- Drives the roll axis of a welding robot's forearm.
- Mates with a hardened wheel: module 1.5, 80 teeth, 20° pressure angle, 15 mm wide. The axes are 78 mm apart and can be adjusted slightly.
- Sits on a gearhead shaft of 16 mm, with a 5 mm key 25 mm long. The shaft ends level with the wheel's far face, and 34 mm of it is free.
- It goes in through a 44 mm opening, already on its shaft.
- Torque here: 21 N m lasting, 48 N m at the peak, both ways, at up to 240 rpm.
- Play at the teeth shows at the welding wire, so it must stay near 0.02 mm.
- Greased, closed room; 20 a year.

78 mm between axes and a wheel of 80 teeth leave 24 teeth for the pinion. Its tip circle is 39 mm, which passes the 44 mm opening.

At the peak the teeth carry 48 N m / 18 mm = 2.7 kN, about 350 MPa at the root over 15 mm of width. That calls for 16MnCr5, hobbed, case-hardened and ground. The teeth are thinned by only 0.009 mm, for the small play.

The toothed part is 17 mm wide, 2 more than the wheel, so the wheel meshes over its full width. A 12 mm hub follows, 30 mm across. That is below the 32 mm root circle, so hob and grinding wheel run out over it.

If the shrunk bore ever slips, the key bears 6 kN on 25 × 2 mm, or 120 MPa, and an M5 set screw in the hub keeps the pinion from sliding. 5.8 mm of steel remains between keyway and tooth root.

The small play also rules out a sliding fit. A 16 mm bore only slides onto the shaft, so the key takes every reversal, and 0.01 mm of slack at the key, 9 mm from the axis, is 0.02 mm at the teeth: all that is allowed. The bore is therefore 15.98 mm, ground 0.02 mm under its own measured shaft, and the pinion is shrunk on at 180 °C. That heat widens the bore by 0.029 mm and leaves 0.009 mm of room, so it goes on in one quick move, over the key and up to a 5 mm gauge at the gearhead. Cold, it grips with about 95 MPa over 29 mm, which holds some 130 N m at a friction of 0.12. The peak is 48 N m, so the key's slack no longer reaches the teeth.

The model, in build123d:

```python
"""J4 pinion."""

import math
from collections import namedtuple
from functools import cache
from build123d import *

LEAD_IN = 0.5
Mesh = namedtuple("Mesh", "module wheel pinion width")
J4_MESH = Mesh(1.5, 80, 24, 15)
BACKLASH, FINE_BACKLASH = 0.05, 0.006  # of the module, on each gear; the fine one is for this pinion and its wheel, which are lapped as a pair and set close
Servo = namedtuple("Servo", "label side length pilot circle screw shaft reach key grams torque brake rpm", defaults=(5000,))
SERVO_400 = Servo("400 W", 60, 125, 50, 70, 5, 14, 30, 5, 1700, 1.27, 1.3)
Circlip = namedtuple("Circlip", "thick groove slot land back lug room")
CIRCLIPS = {75: Circlip(2.5, 72, 2.65, 4.5, 7, 8.4, 94), 55: Circlip(2, 52, 2.15, 4.5, 5.4, 7.2, 72)}
THREADS = {3: (0.5, 3.4, 5.5, 2.5, 6.5), 4: (0.7, 4.5, 7, 3, 8), 5: (0.8, 5.5, 8.5, 4, 10), 6: (1, 6.6, 10, 5, 11),
           8: (1.25, 9, 13, 6, 15), 10: (1.5, 11, 16, 8, 18), 12: (1.75, 13.5, 18, 10, 20), 16: (2, 17.5, 24, 14, 26),
           20: (2.5, 22, 30, 17, 33), 24: (3, 26, 36, 19, 40)}
FINE_THREADS = {18: (1,), 30: (1,)}
THREADS |= FINE_THREADS
X, Y, Z = Vector(1, 0, 0), Vector(0, 1, 0), Vector(0, 0, 1)


def both(v):
    return (-v, v)


def row(count, pitch, first=0):
    return [first + pitch * k for k in range(count)]


def polar(r, degrees):
    return (r * math.cos(math.radians(degrees)), r * math.sin(math.radians(degrees)))


def facing(origin, normal, across=None):
    """A frame at origin whose z is normal and whose x is across."""
    return Plane(origin, x_dir=across or (Y if abs(normal.X) > 0.5 else X), z_dir=normal).location


Cut = namedtuple("Cut", "kind at d depth spots above cored run", defaults=(0, ((0, 0),), 0, 0, 0))


def tapped(at, size, depth, spots=((0, 0),)):
    return Cut("tap", at, size, depth, spots)


def cutter(cut):
    """The room that one hole of a feature takes; it is drilled three pitches deeper than it is tapped, and 3 deeper than it is reamed."""
    r, point = cut.d / 2, math.tan(math.radians(31))
    if cut.kind in ("tap", "ream"):
        core, deep = pilot_drill(cut) / 2, cut.depth + 3 * (THREADS[cut.d][0] if cut.kind == "tap" else 1)
        return turned([(0, cut.above), (r, cut.above), (r, -cut.depth), (core, -cut.depth), (core, -deep), (0, -deep - core * point * (cut.d < 25))])
    if cut.kind == "drill":
        return turned([(0, cut.above), (r, cut.above), (r, -cut.depth), (0, -cut.depth - r * point)])
    if cut.kind == "chamfer":
        return turned([(0, 0), (r + LEAD_IN, 0), (r, -LEAD_IN), (0, -LEAD_IN)])
    if cut.kind == "seat":
        return turned([(0, cut.above), (r + LEAD_IN + cut.above, cut.above), (r, -LEAD_IN), (r, -cut.depth), (0, -cut.depth)])
    with BuildPart() as tool:
        with BuildSketch(Plane.XY.offset(-cut.depth)):
            SlotCenterToCenter(cut.run, cut.d) if cut.run else Circle(r)
        extrude(amount=cut.depth + cut.above)
    return tool.part


def pilot_drill(cut):
    """The drill that goes before a tap or a reamer."""
    return round(cut.d - (THREADS[cut.d][0] if cut.kind == "tap" else 0 if cut.kind != "ream" else 0.2 if cut.d < 13 else 0.5), 2)


def machine(cuts):
    for cut in cuts:
        tool = cutter(cut)
        add([cut.at * Pos(x, y) * tool for x, y in cut.spots], mode=Mode.SUBTRACT)


def block(x0, x1, y0, y1, z0, z1, edge=0, mode=Mode.ADD):
    solid = Solid.make_box(x1 - x0, y1 - y0, z1 - z0, Plane((x0, y0, z0)))
    add(solid.fillet(edge, solid.edges()) if edge else solid, mode=mode)


def rod(d, start, way, length, mode=Mode.ADD):
    add(Solid.make_cylinder(d / 2, length, Plane(start, z_dir=way)), mode=mode)


def turned(profile, cuts=()):
    """A body of revolution about z through (r, z) corners; a third number rounds that corner."""
    with BuildPart() as part:
        with BuildSketch(Plane.XZ) as sketch:
            Polygon(*[p[:2] for p in profile], align=None)
            for r, z, radius in (p for p in profile if len(p) == 3):
                fillet(sketch.vertices().sort_by_distance((r, z, 0))[0], radius)
        revolve(axis=Axis.Z)
        machine(cuts)
    return part.part


def flank(module, teeth, radii, thinner):
    """(radius, half angle in degrees) along a 20 degree involute tooth."""
    pitch, pressure = module * teeth / 2, math.radians(20)
    half = (math.pi / 2 - thinner) * module / (2 * pitch) + math.tan(pressure) - pressure
    angles = [math.acos(min(pitch * math.cos(pressure) / r, 1)) for r in radii]
    return [(r, math.degrees(half - math.tan(a) + a)) for r, a in zip(radii, angles)]


def toothed(module, teeth, tip=1.0, root=1.25, thinner=BACKLASH):
    """The face of a spur gear, with a tooth on +x."""
    pitch = module * teeth / 2
    low, high = pitch - root * module, pitch + tip * module
    start = max(low, pitch * math.cos(math.radians(20)))
    side = flank(module, teeth, [start + (high - start) * f for f in (0, 0.1, 0.3, 0.6, 1)], thinner)
    edges, step, foot = [], 360 / teeth, side[0][1]
    for mid in row(teeth, step):
        up, down = [Vector(polar(r, mid - a)) for r, a in side], [Vector(polar(r, mid + a)) for r, a in side[::-1]]
        edges += [Edge.make_spline(up), Edge.make_three_point_arc(up[-1], polar(high, mid), down[0]), Edge.make_spline(down),
                  Edge.make_three_point_arc(polar(low, mid + foot), polar(low, mid + step / 2), polar(low, mid + step - foot))]
        if start > low:
            edges += [Edge.make_line(polar(low, mid - foot), up[0]), Edge.make_line(down[-1], polar(low, mid + foot))]
    return Face(Wire(edges))


Spur = namedtuple("Spur", "module teeth width bore key hub thinner recess", defaults=(0, 0, BACKLASH, 0))
PINION_HUB = 12
HUB_WALL = 7


def keyway_top(bore, key):
    """How far a DIN 6885 keyway reaches from the axis."""
    return bore / 2 + {3: 1.4, 5: 2.3, 6: 2.8, 8: 3.3, 10: 3.3, 18: 4.4}[key]


def keyed_bore(bore, key, z0, z1):
    rod(bore, (0, 0, z0), Z, z1 - z0, Mode.SUBTRACT)
    if key:
        block(0, keyway_top(bore, key), *both(key / 2), z0, z1, mode=Mode.SUBTRACT)


def hub_tap(bore, z=-PINION_HUB / 2):
    """For the set screw that keeps a keyed pinion on its shaft."""
    return tapped(facing((0, bore / 2 + HUB_WALL, z), Y), 5, HUB_WALL + 1)


def spur_gear(gear):
    with BuildPart() as part:
        extrude(toothed(gear.module, gear.teeth, thinner=gear.thinner), amount=gear.width, dir=Z)
        if gear.hub:
            rod(gear.bore + 2 * HUB_WALL, (0, 0, 0), -Z, gear.hub)
        if gear.recess:
            rod(CIRCLIPS[gear.bore].room, (0, 0, 0), Z, gear.recess, Mode.SUBTRACT)
        keyed_bore(gear.bore, 0, -gear.hub, gear.width)
        chamfer([e for e in part.edges().filter_by(GeomType.CIRCLE) if math.isclose(e.radius, gear.bore / 2)], 0.5)
        keyed_bore(gear.bore, gear.key, -gear.hub, gear.width)
        if gear.hub:
            machine([hub_tap(gear.bore)])
    return part.part


Gearhead = namedtuple("Gearhead", "servo side flange barrel length pilot nose circle screw shaft reach key")
J4_HEAD = Gearhead(SERVO_400, 60, 7, 56, 85, 50, 6, 70, 5, 16, 40, 5)
J4_SHRINK = 0.02  # the bore is ground so far under its own shaft, and the pinion is shrunk on at 180 °C, so that the key's slack adds no play
J4_PINION = Spur(J4_MESH.module, J4_MESH.pinion, J4_MESH.width + 2, J4_HEAD.shaft - J4_SHRINK, J4_HEAD.key, PINION_HUB, FINE_BACKLASH)


@cache
def make_j4_pinion():
    return spur_gear(J4_PINION)


result = make_j4_pinion()
```
